Inside a power module, signals pass from copper tracks on a ceramic plate up to a circuit board. With the track's surface as datum, the board's underside is 5.3 mm up and its top 6.9 mm up, and its plated hole is 1.3 mm wide. The narrowest track is 2 mm wide, with other live copper 1 mm beyond it on either side. The link must be soldered at both ends, the track first, and carries gate pulses of about 2.5 A. It works under silicone gel from −40 to 125 °C. At nine per module, 180,000 are used each year.

A bent piece of wire does the whole job, with no die and hardly any scrap. It is 1 mm copper, tinned so that both ends take solder.

In the 1.3 mm hole it has 0.15 mm of play all round. On the 2 mm track it leaves 0.5 mm at each side for a solder fillet, and stays clear of the neighbouring copper. Its section of 0.79 mm² carries 2.5 A at about 3 A/mm².

The foot is an L: 4.5 mm from the upright's centre to its end, of which 3 mm lies flat after the bend. The bend's centreline radius is 1.5 mm, one and a half diameters, so the wire does not crack or flatten.

The upright ends 8 mm above the track, about 1.1 mm proud of the board, enough for a visible joint. One small foot cannot keep it upright while the solder is molten, so a fixture must hold it.

The model, in FreeCAD:

```python
"""Board pin. z = 0 is the foot's centreline, 0.5 mm above the track's surface."""

import FreeCAD as App
import Part
from FreeCAD import Vector

PIN_D = 1
PIN_R = 1.5
PIN_PATH = [(4.5, 0), (0, 0), (0, 7.5)]
corners = [Vector(0, y, z) for y, z in PIN_PATH]
d = PIN_D
r = PIN_R

start, corner, end = corners
bend_start = corner + Vector(0, r, 0)
bend_end = corner + Vector(0, 0, r)

# Straight legs
foot = Part.makeCylinder(d / 2, start.y - bend_start.y, start, Vector(0, -1, 0))
post = Part.makeCylinder(d / 2, end.z - bend_end.z, bend_end, Vector(0, 0, 1))

# Quarter bend between the legs
circle = Part.Circle(bend_start, Vector(0, 1, 0), d / 2)
section = Part.Face(Part.Wire(circle.toShape()))
bend = section.revolve(corner + Vector(0, r, r), Vector(-1, 0, 0), 90)

wire = foot.multiFuse([bend, post]).removeSplitter()

result = wire
Part.show(result)
```
